Users of an ionizer bar take out its needles by hand to clean or replace them. This part holds one pair. Heights are from the bar's outer face, positive toward the work.

- Bar cover: 1.5 thick, with a 25 x 20 round-ended mouth in line with the bar, crossed by a 31 x 6 keyway 30° clockwise. The part enters at the keyway angle, turns into line and must then be locked.
- Socket behind the cover: at each end of the mouth a fixed stop and a sprung catch, 4 mm apart across the bar's centreline. A lug pushes the catch aside, by about 0.45 mm, and is then held between the two.
- An air nozzle of 5 mm diameter on the centre, ending at −0.5, is the pivot. Its jet must pass.
- Two needle shanks, 8 mm either side of centre: 2.5 mm seat from −2.7 to 0.4, 3.5 mm shoulder behind it, 1.8 mm post ending at −7. Needle points at 5.5.
- Contacts push each post outward with about 0.7 N.
- The needles are at +7 and −7 kV; make the surface path between them long.
- A 10 mm fingertip must not touch a point.
- Ozone, alcohol, 50 °C, flame-retardant. 18,000 a year.

The shape has wells, lugs and a hood in one insulating body, so it is moulded, in flame-retardant glass-filled PBT.

A round-ended plug, 24 x 8 mm, carries lugs 29 x 4 mm. They pass the keyway with 1 mm to spare at their tips and sides, then overlap the mouth's ends by about 2 mm, 0.05 mm behind the cover. Two slides in the mould form the gaps above them. A 35 x 22 mm flange covers the whole opening and gives the fingers a grip.

A 5.2 mm bore turns on the nozzle. The bore, plug and lugs have lead-ins, since the user finds the place by feel.

The hood stands to 10 mm, so the points lie 4.5 mm inside. Its slot is 9 mm wide, and a 10 mm fingertip sinks only 5 − √(5² − 4.5²) = 2.8 mm.

Each shank sits between 4 mm wells, and a raised collar surrounds the front one. Leakage must climb out of one well and down into the next, a longer way than across a flat face.

CAD program (build123d, mm):

```python
"""Cartridge. Turns on the nozzle; its lugs pass the keyway and lock behind the cover, between stop and catch."""

from build123d import *

NEEDLE_X = 8
PLUG, PLUG_H, LUGS, LUG_Z = (24, 8), 6, (29, 4, 1), (-3.5, -1.55)  # cartridge
PLUG_LEAD, LUG_LEAD, BORE_LEAD = 1, 0.4, 0.8  # lead-ins at the plug's ends, the lugs and the bore
FLANGE, FLANGE_Z, HOOD, HOOD_WALL, HOOD_Z = (35, 22), (0.4, 1.8), (28, 12), 1.5, 10  # the points lie 4.5 inside the hood
WELL_D, CHIMNEY_D, CHIMNEY_Z = 4, 6, 3.8  # wells at both ends of a shank lengthen the creepage between the poles
SHANK_D = 2.5
SHANK_Z = (-2.7, FLANGE_Z[0])
PRESS = 0.02
NOZZLE_CLEAR = 5.2
DRAFT = 0.6
ROOT_R = 0.5
CUT = Mode.SUBTRACT


def polygon(*points):
    with BuildSketch() as sketch:
        with BuildLine():
            Polyline(*points, close=True)
        make_face()
    return sketch.sketch


def turned(*points):
    """A body of revolution about z from (radius, z) corners."""
    with BuildPart() as body:
        with BuildSketch(Plane.XZ):
            add(polygon(*points))
        revolve(axis=Axis.Z)
    return body.part


with BuildPart() as cartridge:
    with BuildSketch(Plane.XY.offset(FLANGE_Z[0])):
        SlotOverall(*FLANGE)
    extrude(amount=FLANGE_Z[1] - FLANGE_Z[0], taper=DRAFT)
    with BuildSketch(Plane.XY.offset(FLANGE_Z[1])):
        SlotOverall(*HOOD)
    extrude(amount=HOOD_Z - FLANGE_Z[1], taper=DRAFT)
    with BuildSketch(Plane.XY.offset(HOOD_Z)):
        SlotOverall(HOOD[0] - 2 * HOOD_WALL, HOOD[1] - 2 * HOOD_WALL)
    extrude(amount=FLANGE_Z[1] - HOOD_Z, taper=DRAFT, mode=CUT)
    floor, brim = cartridge.faces().filter_by(Plane.XY).group_by(Axis.Z)[1].sort_by(SortBy.AREA)
    fillet(floor.edges() + brim.inner_wires()[0].edges(), ROOT_R)
    with BuildSketch(Plane.XY.offset(FLANGE_Z[0])):
        SlotOverall(*PLUG)
    extrude(amount=-PLUG_H - FLANGE_Z[0], taper=DRAFT)
    with BuildSketch(Plane.XY.offset(LUG_Z[0] + LUG_LEAD)) as lugs:
        RectangleRounded(*LUGS)
    extrude(amount=LUG_Z[1] - LUG_Z[0] - LUG_LEAD)
    extrude(lugs.sketch, -LUG_LEAD, taper=45)
    tip = PLUG[0] / 2
    add(turned((tip - PLUG_LEAD, -PLUG_H), (tip, -PLUG_H), (tip, PLUG_LEAD - PLUG_H)), mode=CUT)
    with Locations(Plane((0, 0, -PLUG_H), z_dir=(0, 0, -1))):
        CounterSinkHole(NOZZLE_CLEAR / 2, NOZZLE_CLEAR / 2 + BORE_LEAD, counter_sink_angle=90)
    for d, z0, z1, mode in ((CHIMNEY_D, FLANGE_Z[1], CHIMNEY_Z, Mode.ADD), (WELL_D, CHIMNEY_Z, SHANK_Z[1], CUT), (WELL_D, -PLUG_H, SHANK_Z[0], CUT)):
        with BuildSketch(Plane.XY.offset(z0)), PolarLocations(NEEDLE_X, 2):
            Circle(d / 2)
        extrude(amount=z1 - z0, taper=DRAFT, mode=mode)
    with PolarLocations(NEEDLE_X, 2):
        Hole((SHANK_D - PRESS) / 2)

result = cartridge.part
```
